We need the fingertip bone for all five digits of a robot hand, 500 a year. One design must serve them all.

Take the joint axis as datum: x along it, y to the back, z to the tip. The link turns on a fixed 3 mm pin in a fork 15.2 mm wide, on two bushes 4.5 mm outside and 1.5 mm long with 0.4 mm flanges. A rope pulls it with up to 271 N in use and 395 N in a static lift, through a 2 mm thick eye on a 2.5 mm pin at y -3.2, z 4.8. A 1.2 mm steel link at x -5.5 to -4.3 sets its angle through a 2 mm pin, at y 4.15, z -6.3 in three digits and y 2, z -3.8 in two.

The fork's stops are a floor at z -3 behind y 6.3 when straight, and an edge at y -4.7, z -6.2 after 100°. A touch film with a strip 1.5 mm wide and 0.3 mm thick runs down the front past the joint. Rubber and nylon skins are bonded round the link, ending at z 46. The pad takes 30 N at z 23.

The same piece fits every digit because it has both crank holes; each digit uses one. It is milled from 7075, with the hinge bore and side outline cut in one set-up.

The root is a 14.2 mm tongue, slotted three times from below. The middle slot, 3 mm wide, takes the rope's eye. Two 2 mm slots beside it take the steel link and the film's strip, which lies in a 0.3 mm groove. Between them stand the lugs that hold the crank pin.

The front face lies 5.3 mm from the axis, which makes it land on the fork's edge at 100°. A heel 3 mm below the axis stops the link when straight.

Toward the tip the link narrows to 9.2 mm at z 39, leaving room for skin. The front slopes back under the pad. A pocket from behind and side windows take out mass, but leave a front wall of about 1 mm or more under the film.

The model, in CadQuery:

```python
"""Outer link."""

import math
import cadquery as cq

CORNER = 1.6  # inside corners left by a 3 mm cutter
DEEP_CORNER = 2.1  # and by a 4 mm cutter
TONGUE = 7.1  # half widths: outside of the tongue,
THROAT = 5.6  # and the room between its cheeks
TIGHT = -0.01
BUSH_D = 4.5
HEEL = 3
FILM = 0.3  # tactile film
OUTER_FACE = ((-5.3, 14), (-3, 38))  # sloping face of the outer link under its pad: y, z
OUTER_TIP = (4.6, 39)  # half width and end of the outer link under its skin
EYE_SLOT, LUG_HALF = (3, 8), 3.6  # the outer link's middle slot, wide and long, and the two lugs beside it
ANCHOR = (-3.2, 4.8)
ANCHOR_D = 2.5
CRANK, QUICK_CRANK = (4.15, -6.3), (2, -3.8)  # the tip curls about as fast as the base, or twice as fast until it meets its stop
LINK_PIN = 2
CRANK_R = 2.1
FAR = 200


def outline(workplane, points):
    """A closed wire through (u, v) corners; a third number rounds that corner."""
    spots = [cq.Vector(p[0], p[1]) for p in points]
    for k, p in enumerate(points):
        at, radius = spots[k], p[2] if len(p) > 2 else 0
        a, b = (spots[k - 1] - at).normalized(), (spots[(k + 1) % len(spots)] - at).normalized()
        half = a.getAngle(b) / 2
        back = radius / math.tan(half)
        start, end = at + a * back, at + b * back
        workplane = workplane.lineTo(start.x, start.y) if k else workplane.moveTo(start.x, start.y)
        if radius:
            middle = at + (a + b).normalized() * (radius / math.sin(half) - radius)
            workplane = workplane.threePointArc((middle.x, middle.y), (end.x, end.y))
    return workplane.close()


def heading(point):
    return math.degrees(math.atan2(point[1], point[0]))


def polar(radius, angle, centre=(0, 0)):
    return centre[0] + radius * math.cos(math.radians(angle)), centre[1] + radius * math.sin(math.radians(angle))


def mirrored(half):
    """Corners of an outline that is symmetric about u = 0."""
    return half + [(-p[0], *p[1:]) for p in half[::-1]]


TONGUE_R = -OUTER_FACE[0][0]
OUTER_SIDE = [(-TONGUE_R, -5.5, TONGUE_R), (3.2, -5.5, 1.9), (5, -HEEL, CORNER), (8.6, -HEEL), (9.1, 3.8, 8), (8.4, 10),
              (4.8, OUTER_TIP[1], 1.5), (OUTER_FACE[1][0] + 0.1, OUTER_TIP[1]), OUTER_FACE[0]]
OUTER_PLAN = mirrored([(TONGUE, -10), (TONGUE, OUTER_FACE[0][1]), OUTER_TIP])
OUTER_POCKET, OUTER_WELL = [(5.7, 7, DEEP_CORNER), (3.5, 36.5, DEEP_CORNER)], [(5.2, 9, DEEP_CORNER), (4.3, 22, DEEP_CORNER)]
OUTER_FLOOR, OUTER_WELL_FLOOR, SIDE_SLOT_END = -1.2, -3.5, 2.5

link = outline(cq.Workplane("YZ"), OUTER_SIDE).extrude(TONGUE, both=True)
link = link.intersect(outline(cq.Workplane("XZ"), OUTER_PLAN).extrude(FAR, both=True))

crank = (
    cq.Workplane("YZ")
    .center(CRANK[0] / 2, CRANK[1] / 2)
    .slot2D(math.hypot(*CRANK) + 2 * CRANK_R, 2 * CRANK_R, heading(CRANK))
    .extrude(LUG_HALF, both=True)
)
heel = OUTER_SIDE[3]
to_heel = (heel[0] - CRANK[0], heel[1] - CRANK[1])
tangent = polar(CRANK_R, heading(to_heel) - math.degrees(math.acos(CRANK_R / math.hypot(*to_heel))), CRANK)
web = cq.Workplane("YZ").polyline([(0, 0), CRANK, tangent, heel]).close().extrude(LUG_HALF, both=True)  # its web to the heel
link = link.union(crank).union(web)

# lightening window
window = [(-2, 10.5, DEEP_CORNER), (6.4, 10.5, DEEP_CORNER), (3.4, 34.5, DEEP_CORNER), (-2, 34.5, DEEP_CORNER)]
link = link.cut(outline(cq.Workplane("YZ"), window).extrude(FAR, both=True))

eye_slot = (
    cq.Workplane("XZ")
    .center(0, (EYE_SLOT[1] - FAR) / 2)
    .slot2D(EYE_SLOT[1] + FAR, EYE_SLOT[0], 90)
    .extrude(FAR, both=True)
)
link = link.cut(eye_slot)

# one slot for the coupling link, and one for the films' strip
slot_x = (LUG_HALF + THROAT) / 2
for side in (1, -1):
    side_slot = (
        cq.Workplane("XZ")
        .center(side * slot_x, (SIDE_SLOT_END - FAR) / 2)
        .slot2D(SIDE_SLOT_END + FAR, THROAT - LUG_HALF, 90)
        .extrude(FAR, both=True)
    )
    link = link.cut(side_slot)

# groove for that strip
groove = (
    cq.Workplane("XZ", origin=(0, FILM - TONGUE_R, 0))
    .center(slot_x, FAR / 2)
    .rect(THROAT - LUG_HALF, FAR)
    .extrude(FAR)
)
link = link.cut(groove)

for corners, floor in ((OUTER_POCKET, OUTER_FLOOR), (OUTER_WELL, OUTER_WELL_FLOOR)):
    link = link.cut(outline(cq.Workplane("XZ", origin=(0, floor, 0)), mirrored(corners)).extrude(-FAR))

# bush seat, bored from both sides into the middle slot
for plane, x in (("YZ", TONGUE), ("ZY", -TONGUE)):
    link = (
        link.copyWorkplane(cq.Workplane(plane, origin=(x, 0, 0)))
        .pushPoints([(0, 0)])
        .cskHole(BUSH_D, BUSH_D + 0.4, 90, depth=TONGUE)
    )

link = (
    link.copyWorkplane(cq.Workplane("YZ", origin=(TONGUE, 0, 0)))
    .pushPoints([ANCHOR])
    .hole(ANCHOR_D + 0.02)
)

# crank pin holes
for half, at in ((TONGUE, QUICK_CRANK), (LUG_HALF, CRANK)):
    link = (
        link.copyWorkplane(cq.Workplane("YZ", origin=(half, 0, 0)))
        .pushPoints([at])
        .cskHole(LINK_PIN + TIGHT, LINK_PIN + 0.3, 90, depth=2 * half + 0.05)
    )

result = link
```
